- Lower half of a drone's clip-in battery, 50,000 a year.
- Datum: x from the centreline, y toward the tail, z above the ground.
- Cells: 33 x 97 x 23.4 mm, 180 g, centred at y -8, underside z 53.9. A 3 g landing makes 5.3 N.
- Bay: floor top z 51.3, 1.2 thick; rails 37.9 apart; end guides at y -58.53 and 50.73 at the floor, leaning outward by 0.6°. A floor window, 34.6 x 9.6, is centred at y 25.
- Two latches at y 25 move 2 mm inward and hook under that floor. Stems are 6.5 wide; plates are 20 wide, from z 55.5 up. Their 3.6 mm springs lie at z 49.6, from x 0.6 to 13.6 each side, and push with up to 3.4 N.
- A 33 x 11 x 1 cover lies over the latches, under the cells.
- Socket: 21 x 7 x 8, at y 45.5, underside z 51.5; mating blades push it up.
- Circuit board: underside z 80, two 1.7 mm screws at x ±14.6, y 46.4.
- Lid: meets the tub at z 72, where its inner skirt is 35.8 wide inside; the skirt narrows upward by 0.6° a side.

The latch springs reach down past the bay's floor, so the tub needs a hollow keel that passes through the floor window. It is 34 x 9 mm, reaches down to z 46.3, and has a 0.7 mm chamfer to find its way in. A rib across its middle takes both springs and stops the latches.

I mould the tub in PC-ABS with 1 mm walls and 0.5 to 1° of draft. The cross ribs under the cells, the ledges for the latch cover and the window for the socket's leads are at most 1.6 mm deep, but they have 0.6° too, as upright sides would drag along the steel when the tub leaves its mould. The notches for the latches run up to the rim, so no slides are needed. Two ledges beside the keel carry the latch cover and tie the keel to the side walls.

Five cross ribs hold the cells at z 53.9. The socket sits in a pocket that opens downward: its 1.2 mm roof takes the push of the blades, so the glue only has to resist the pull. A window in that roof lets the leads out.

Ribs beside the cells rise past the rim to z 80. They carry the board and locate the lid. Two pillars behind the cells take the screws.

The part in CadQuery (millimetres):

```python
"""Battery tub. ."""

import math
import cadquery as cq

SIDES = (1, -1)  # left, right
WALL, THIN = 1.2, 1.0
DRAFT, FLANK_DRAFT = 1.0, 0.6
SMALL = (1.35, 1.9, 3.7, 3.6)
BATTERY_Y = (-59, 51.5)
TUB_Y = (BATTERY_Y[0] + 0.4, BATTERY_Y[1] - 0.7)
TRAY_Z = 50.1
BATTERY_Z, BATTERY_X, BOND_Z = TRAY_Z + WALL, 19, 72
CELL, CELL_Y, CELL_Z = (33, 97, 7.8), -8, 53.9
CELL_END = CELL_Y + CELL[1] / 2
BOARD_RIBS_Y = (-34, -5, 38)
LEAD_IN = 0.7
LATCH_Y = 25
LATCH_Z = 60.5
KEEL_X = 17
KEEL_W = 9
KEEL_Z = 46.3
LATCH_SPRING_Z = 49.6
PORT_Y = 7
CONTACT_Y = 45.5
SOCKET, SOCKET_Z = (21, 7, 8), BATTERY_Z + 0.2
PORT_EAR = (21.6, PORT_Y, 12)
BATTERY_BOARD = ((17.5, -40, 49.2, PORT_EAR), 80, 1.0, [(14.6, 46.4)])  # 2.7 above the cells, which may swell by a tenth


def block(x0, x1, y0, y1, z0, z1, taper, r=0, at=None):
    """A block from z0 to z1; it narrows that way by the draft angle, and has its true size at z0, or at the height given."""
    grown = 0 if at is None else (at - z0) * math.copysign(1, z1 - z0) * math.tan(math.radians(taper))
    face = cq.Sketch().rect(abs(x1 - x0) + 2 * grown, abs(y1 - y0) + 2 * grown)
    if r:
        face = face.vertices().fillet(r + grown).reset()
    return (
        cq.Workplane("XY", origin=((x0 + x1) / 2, (y0 + y1) / 2, z0))
        .placeSketch(face)
        .extrude(z1 - z0, taper=taper)
    )


def post(x, y, z0, z1, d, taper):
    """A round post or hole, d across at z0, narrowing toward z1."""
    height = abs(z1 - z0)
    end = d / 2 - height * math.tan(math.radians(taper))
    return cq.Workplane(obj=cq.Solid.makeCone(d / 2, end, height, cq.Vector(x, y, z0), cq.Vector(0, 0, math.copysign(1, z1 - z0))))


def battery_box(z0, z1, inset=0.0):
    """Tub and the lid's inner skirt, which are bonded rim to rim."""
    x = BATTERY_X - inset
    return block(-x, x, TUB_Y[0] + inset, TUB_Y[1] - inset, z0, z1, FLANK_DRAFT, r=2 - inset, at=BOND_Z)


def keel(inset=0.0):
    reach = KEEL_X + 5 * bool(inset)
    solid = block(-reach, reach, LATCH_Y - KEEL_W / 2 + inset, LATCH_Y + KEEL_W / 2 - inset, BATTERY_Z + 0.5 + 2 * inset, KEEL_Z + inset, DRAFT, at=BATTERY_Z)
    return solid if inset else solid.faces("<Z").edges("|X").chamfer(LEAD_IN)


def socket_pocket():
    """Open below. Its roof takes the push of the blades; the glue on its walls only the pull."""
    (length, width, height), play = SOCKET, 0.05
    return block(-length / 2 - play, length / 2 + play, CONTACT_Y - width / 2 - play, CONTACT_Y + width / 2 + play, BATTERY_Z - 1, SOCKET_Z + height, FLANK_DRAFT, at=SOCKET_Z + height)


inside = BATTERY_Z + THIN
tub = battery_box(BOND_Z, BATTERY_Z).union(keel())
tub = tub.cut(battery_box(BOND_Z + 1, inside, THIN)).cut(keel(THIN))

# the latches pass through the side walls; their springs and tails bear on the middle rib, and their cover lies on two ledges, whose ends tie the keel to the walls
for s in SIDES:
    # for a latch's stem, and wider above for its plate
    for half, z in ((3.7, BATTERY_Z + THIN), (10.3, LATCH_Z - 5.4)):
        tub = tub.cut(block(s * 17, s * 21, LATCH_Y - half, LATCH_Y + half, BOND_Z + 1, z, FLANK_DRAFT, at=z))
tub = tub.union(block(-0.6, 0.6, LATCH_Y - KEEL_W / 2 + 0.5, LATCH_Y + KEEL_W / 2 - 0.5, KEEL_Z + 0.5, inside, FLANK_DRAFT, at=LATCH_SPRING_Z))
for v in SIDES:
    ledge = LATCH_Y + v * 3.9, LATCH_Y + v * 5.3
    tub = tub.union(block(-18.3, 18.3, *ledge, inside - 0.5, CELL_Z - THIN, FLANK_DRAFT, at=CELL_Z - THIN))
    for s in SIDES:
        tub = tub.union(block(s * (CELL[0] / 2 + 0.2), s * 18.3, *ledge, inside, LATCH_Z - 5.4, FLANK_DRAFT, at=CELL_Z - THIN))

# ribs under the cells
for y in (-50, -30, -10, 10, 38):
    tub = tub.union(block(-18.3, 18.3, y - 0.5, y + 0.5, inside - 0.5, CELL_Z, FLANK_DRAFT))

# the socket's pocket, joined to the end wall, with a window for its leads
half, top = SOCKET[0] / 2 + 0.05 + THIN, SOCKET_Z + SOCKET[2] + WALL
tub = tub.union(block(-half, half, CELL_END + 0.35, TUB_Y[1] - 0.7, inside - 0.5, top, FLANK_DRAFT, at=top))
tub = tub.cut(socket_pocket())
tub = tub.cut(block(-8, 8, CONTACT_Y - 2.2, CONTACT_Y + 2.2, inside, top + 1, FLANK_DRAFT, r=1, at=top))

# the board lies on ribs beside the cells, which also locate the lid, and is screwed to two pillars behind them
board_z, wall_x = BATTERY_BOARD[1], BATTERY_X - 1.15
rib = [(CELL[0] / 2 + 0.1, inside - 0.5), (wall_x + 0.4, inside - 0.5), (wall_x + 0.6, BOND_Z), (wall_x, BOND_Z), (wall_x - 0.08, board_z), (CELL[0] / 2 + 0.36, board_z)]
for y in BOARD_RIBS_Y:
    board_rib = (
        cq.Workplane("XZ", origin=(0, y, 0))
        .polyline(rib)
        .close()
        .extrude(3, both=True)
        .intersect(block(0, 40, y - 1, y + 1, inside - 1, board_z + 1, FLANK_DRAFT, at=board_z))
    )
    tub = tub.union(board_rib).union(board_rib.mirror("YZ"))
for x, y in BATTERY_BOARD[3]:
    for s in SIDES:
        tub = tub.union(post(s * x, y, board_z, inside - 0.5, SMALL[3], -FLANK_DRAFT))
        tub = tub.union(block(s * x, s * (wall_x + 0.5), y - 0.5, y + 0.5, inside - 0.5, BOND_Z - 1, FLANK_DRAFT, at=BOND_Z))
        # the drafted hole for a thread-forming screw, with its lead-in
        tub = tub.cut(post(s * x, y, board_z, board_z - 5, SMALL[0] + 0.08, DRAFT))
        tub = tub.cut(post(s * x, y, board_z, board_z - 0.3, SMALL[0] + 0.68, 45))

result = tub
```
